Cylinder and backbone of a 7 bar gripper, the body joins a 200 x 124 mm cap (z = 0) to a 270 x 124 mm guide case (z = 71); 300 a year. From its centre, x along the jaws: an oval piston, 154.4 x 79.4 x 20 with a 44 mm hub 21.2 high, rises 26.8 from the cap on a 29.95 stem; M10 cap screws at (±47, ±52), 6 mm pins (±90, 28); M12 case screws at (0 and ±110, ±52), 8 mm pins (±100, 36); M10 mounting at (±86, ±52), and crosswise at x ±86, z 41.5; front G1/4 ports at x ±63, z 21.5. Steel jaws slide on top amid grit, with targets, each an M6 screw in a sensing nut, hanging 14.5 deep, 12 wide, sweeping x 55.5 to 93, and the screws' heads on out to x 116; 8 mm switches at x ±100.5 sense these 10 mm heads at z 62.5, and T-slot switches sit in the sides at x ±16. Air crosses to the cap at (-63, -47) and (66, -37), and purge air runs from cap to case at (-63, 47). Switch holders, 28 wide, sit 3 deep in the ends, on M4 screws at y ±9, z 30. Four 20 mm springs above the piston, at (±45, ±22), are an option.

The body holds pressure and is also a slideway, so I mill it from 7075-T6 plate and hard anodise it 25 µm. The bore is cut straight into it: an oval of 155 x 80, 48 deep, which is the 26.8 stroke plus the 21.2 hub. The hub stops on the end wall. The 23 mm above that wall carries the 30 mm stem bore, with an O-ring groove 4 wide. The same 23 mm runs out as a flange to the case's 270 length, while the lower part stays at the cap's 200.

The targets get pockets 41 x 14 and 16 deep, closed above by the jaws. An 11 mm tunnel from each flange end lets a key reach the target. Each switch hole ends in a step 1 mm below the target's head, so the switch sets its own gap. Side slots 10.5 deep leave 11.5 mm of wall to the bore.

The part in build123d (millimetres):

```python
"""Body."""

import math
from build123d import *

LENGTH, WIDTH, BASE_L = 270, 124, 200
BODY_H = 71
FLANGE_H = 23
STEP_H = BODY_H - FLANGE_H
CORNER_L, CORNER_ANGLE = 14, 30
EDGE = 0.5  # broken edges and lead-ins
RIB_W = 26
GROOVE_W = 6
GROOVE_X = (RIB_W + GROOVE_W) / 2
SWITCH_STEP, SWITCH_FLOOR, SWITCH_NECK, SWITCH_W, SWITCH_H = 5, 10.5, 5.2, 6.5, 4.4
THREADS = {"M4": (4, 0.7, 3.3), "M5": (5, 0.8, 4.2), "M6": (6, 1, 5), "M8": (8, 1.25, 6.8), "M10": (10, 1.5, 8.5), "M12": (12, 1.75, 10.2), "G1/4": (13.16, 1.337, 11.8)}
RUN_OUT = 3  # pitches of drilled hole under a blind thread
THREAD_LEAD = 0.3
SCREW_Y = 52
CASE_SCREW_X = 110
CASE_THREAD = 27
CAP_SCREW_X = 47
CAP_THREAD = 20
M10_HOLE = 10.5
MOUNT_X, MOUNT_BORE = 86, 15  # M8 socket screws from the jaw face, or M10 from the cap face
MOUNT_SEAT, MOUNT_THREAD = 15, 20
SIDE_Z, SIDE_BORE = 41.5, 18  # M10 socket screws from either side
SIDE_DEPTH = 22
CASE_PIN_D = 8
CAP_PIN_D = 6
PIN_HOLE_DEPTH = 12
PIN_SLIP = 0.03
CASE_PINS = [(-100, 36), (100, 36)]
CAP_PINS = [(-90, 28), (90, 28)]
CASE_SCREWS = [(x, y) for y in (-SCREW_Y, SCREW_Y) for x in (-CASE_SCREW_X, 0, CASE_SCREW_X)]
CAP_SCREWS = [(x, y) for y in (-SCREW_Y, SCREW_Y) for x in (-CAP_SCREW_X, CAP_SCREW_X)]
MOUNTS = [(x, y) for y in (-SCREW_Y, SCREW_Y) for x in (-MOUNT_X, MOUNT_X)]
BORE_L, BORE_W, BORE_DEPTH = 155, 80, 48  # 110 cm2
SEAL_LEAD, SEAL_LEAD_ANGLE = 0.8, 30  # where a seal passes an edge
SEAL_LEAD_L = SEAL_LEAD / math.tan(math.radians(SEAL_LEAD_ANGLE))
STEM_D = 30
STEM_GLAND = 2.55
STEM_GLAND_W = 4
STEM_SEAL_Z = 53
SPRING_D = 20
SPRING_X = 45
SPRING_Y = 22
SPRING_IN_BODY = 16
SPRINGS = [(x, y) for y in (-SPRING_Y, SPRING_Y) for x in (-SPRING_X, SPRING_X)]
PORT_X, PORT_Z, PORT_THREAD, PORT_DEPTH = 63, 21.5, 12, 18  # G1/4, ISO 228
CROSS_Z = 45
CROSS_THREAD = 10
AIR_D, CROSS_D, AIR_Y = 5, 4.2, 47
CLOSE_WAY, OPEN_WAY, PURGE_WAY = (-PORT_X, -AIR_Y), (66, -37), (-PORT_X, AIR_Y)
CROSS_DEPTH = 35
HOLDER_W = 28
HOLDER_IN = 3
HOLDER_PLAY = 0.2
HOLDER_SEAT_H = 47
HOLDER_SEAT_R = 5.5
HOLDER_X = BASE_L / 2 - HOLDER_IN
SENSOR_X = 100.5
SENSOR_HOLE = 8.2
SOCKET_D, SOCKET_H = 11, 20  # room for the M8 cable socket of a plug-in switch
HOLDER_SCREW_Y = 9
HOLDER_SCREW_Z = 30
HOLDER_THREAD = 8
KEY_NOTCH_W = 16
KEY_NOTCH_DEPTH, TUNNEL_D, TUNNEL_Z = 4, 11, 62.5
TARGET_HEAD_D = 10
SENSOR_GAP, SENSOR_EYE = 1, 7  # the barrel's rim stops on a step round the eye, this far under the head
SENSOR_STOP = TUNNEL_Z - TARGET_HEAD_D / 2 - SENSOR_GAP
POCKET_X, POCKET_L, POCKET_W, POCKET_R, POCKET_DEPTH = 74.5, 41, 14, 5.5, 16  # it clears the screw's tip even with the head run up to the nut
DOWN = (Align.CENTER, Align.CENTER, Align.MAX)
UP = (Align.CENTER, Align.CENTER, Align.MIN)


def above(z, points):
    """Places on a face that looks up."""
    return Locations(*[(x, y, z) for x, y in points])


def below(z, points):
    """Places on a face that looks down."""
    return Locations(*[Location((x, y, z), (180, 0, 0)) for x, y in points])


def beside(side, points):
    """Places (x, z) on the front (-1) or the back (1)."""
    return Locations(*[Location((x, side * WIDTH / 2, z), (-90 * side, 0, 0)) for x, z in points])


def hole(d, depth, lead=EDGE):
    """A hole with its lead-in, at the current places."""
    Cylinder(d / 2, depth, align=DOWN, mode=Mode.SUBTRACT)
    if lead:
        Cone(d / 2, d / 2 + lead, lead, align=DOWN, mode=Mode.SUBTRACT)


def drill_depth(thread, depth):
    return depth + math.ceil(RUN_OUT * THREADS[thread][1])


def tapped(thread, depth):
    """A tapped hole, with its tap drill running on."""
    major, _, core = THREADS[thread]
    hole(major, depth, THREAD_LEAD)
    hole(core, drill_depth(thread, depth), 0)


def plan_corners():
    """The outline that the flange and the case share."""
    x, y, cut = LENGTH / 2, WIDTH / 2, CORNER_L * math.tan(math.radians(CORNER_ANGLE))
    half = [(x - CORNER_L, -y), (x, cut - y), (x, y - cut), (x - CORNER_L, y)]
    return half + [(-u, -v) for u, v in half]


def switch_slots():
    with BuildSketch() as slots:
        with GridLocations(2 * GROOVE_X, WIDTH, 2, 2):
            Rectangle(GROOVE_W, 2 * SWITCH_STEP)
            Rectangle(SWITCH_NECK, 2 * SWITCH_FLOOR)
            RegularPolygon(GROOVE_W / 2 + EDGE, 4)
        with GridLocations(2 * GROOVE_X, WIDTH - 2 * SWITCH_FLOOR + SWITCH_H, 2, 2):
            Rectangle(SWITCH_W, SWITCH_H)
    return slots.sketch


slots = switch_slots()
with BuildPart() as body:
    Box(BASE_L, WIDTH, STEP_H, align=UP)
    with BuildSketch(Plane.XY.offset(STEP_H)):
        Polygon(*plan_corners(), align=None)
    extrude(amount=FLANGE_H)
    chamfer(body.edges().group_by(Axis.Z)[0] + body.edges().group_by(Axis.Z)[-1], EDGE)
    extrude(slots, amount=BODY_H, mode=Mode.SUBTRACT)
    # cylinder bore, stem guide and its seal groove
    with BuildSketch():
        SlotOverall(BORE_L, BORE_W)
    extrude(amount=BORE_DEPTH, mode=Mode.SUBTRACT)
    cap_face = body.faces().sort_by(Axis.Z)[0]
    chamfer(cap_face.inner_wires()[0].edges(), SEAL_LEAD, SEAL_LEAD_L, reference=cap_face)
    with above(BODY_H, [(0, 0)]):
        hole(STEM_D, BODY_H - BORE_DEPTH)
    with Locations((0, 0, STEM_SEAL_Z)):
        Cylinder(STEM_D / 2 + STEM_GLAND, STEM_GLAND_W, mode=Mode.SUBTRACT)
    with below(BORE_DEPTH, SPRINGS):
        hole(SPRING_D, SPRING_IN_BODY, 0)
    # pockets for the sensing nuts, and holes for the switches
    with BuildSketch(Plane.XY.offset(BODY_H)):
        with GridLocations(2 * POCKET_X, 0, 2, 1):
            RectangleRounded(POCKET_L, POCKET_W, POCKET_R)
    extrude(amount=-POCKET_DEPTH, mode=Mode.SUBTRACT)
    with below(0, [(-SENSOR_X, 0), (SENSOR_X, 0)]):
        hole(SOCKET_D, SOCKET_H, 0)
        hole(SENSOR_HOLE, SENSOR_STOP, 0)
        hole(SENSOR_EYE, TUNNEL_Z, 0)
    # at each end: the holder's seat, and the key notch with the target's tunnel behind it
    for end in (-1, 1):
        seat = Plane(origin=(end * HOLDER_X, 0, 0), x_dir=(0, end, 0), z_dir=(end, 0, 0))
        with BuildSketch(seat):
            RectangleRounded(HOLDER_W + HOLDER_PLAY, 2 * HOLDER_SEAT_H, HOLDER_SEAT_R)
        extrude(amount=HOLDER_IN, mode=Mode.SUBTRACT)
        with Locations(seat), Locations((-HOLDER_SCREW_Y, HOLDER_SCREW_Z), (HOLDER_SCREW_Y, HOLDER_SCREW_Z)):
            tapped("M4", HOLDER_THREAD)
        notch = seat.offset(LENGTH / 2 - KEY_NOTCH_DEPTH - HOLDER_X)
        with BuildSketch(notch):
            with Locations((0, BODY_H)):
                SlotCenterToCenter(2 * (BODY_H - TUNNEL_Z), KEY_NOTCH_W, rotation=90)
        extrude(amount=KEY_NOTCH_DEPTH, mode=Mode.SUBTRACT)
        with Locations(notch), Locations((0, TUNNEL_Z)):
            hole(TUNNEL_D, LENGTH / 2 - KEY_NOTCH_DEPTH - POCKET_X - POCKET_L / 2 + POCKET_R)
    # fastening of case and cap
    with above(BODY_H, CASE_SCREWS):
        tapped("M12", CASE_THREAD)
    with above(BODY_H, CASE_PINS):
        hole(CASE_PIN_D + PIN_SLIP, PIN_HOLE_DEPTH)
    with below(0, CAP_SCREWS):
        tapped("M10", CAP_THREAD)
    with below(0, CAP_PINS):
        hole(CAP_PIN_D + PIN_SLIP, PIN_HOLE_DEPTH)
    # mounting from the cap face, the jaw face or a side
    with below(0, MOUNTS):
        tapped("M10", MOUNT_THREAD)
        hole(THREADS["M10"][2], BODY_H, 0)
    with above(BODY_H, MOUNTS):
        hole(MOUNT_BORE, MOUNT_SEAT, 0)
    for side in (-1, 1):
        with beside(side, [(-MOUNT_X, SIDE_Z), (MOUNT_X, SIDE_Z)]):
            hole(SIDE_BORE, SIDE_DEPTH)
            hole(M10_HOLE, WIDTH / 2, 0)
    # ports
    with beside(-1, [(-PORT_X, PORT_Z), (PORT_X, PORT_Z)]):
        hole(THREADS["G1/4"][0], PORT_THREAD, THREAD_LEAD)
        hole(THREADS["G1/4"][2], PORT_DEPTH, 0)
    with beside(-1, [(-PORT_X, CROSS_Z)]):
        tapped("M8", CROSS_THREAD)
        hole(CROSS_D, CROSS_DEPTH, 0)
    # air ways
    with beside(-1, [(OPEN_WAY[0], PORT_Z)]):
        hole(CROSS_D, WIDTH / 2 + OPEN_WAY[1], 0)
    with below(0, [CLOSE_WAY]):
        hole(AIR_D, CROSS_Z, 0)
    with below(0, [OPEN_WAY]):
        hole(AIR_D, PORT_Z + AIR_D, 0)
    with below(0, [PURGE_WAY]):
        hole(AIR_D, BODY_H, 0)

result = body.part
```
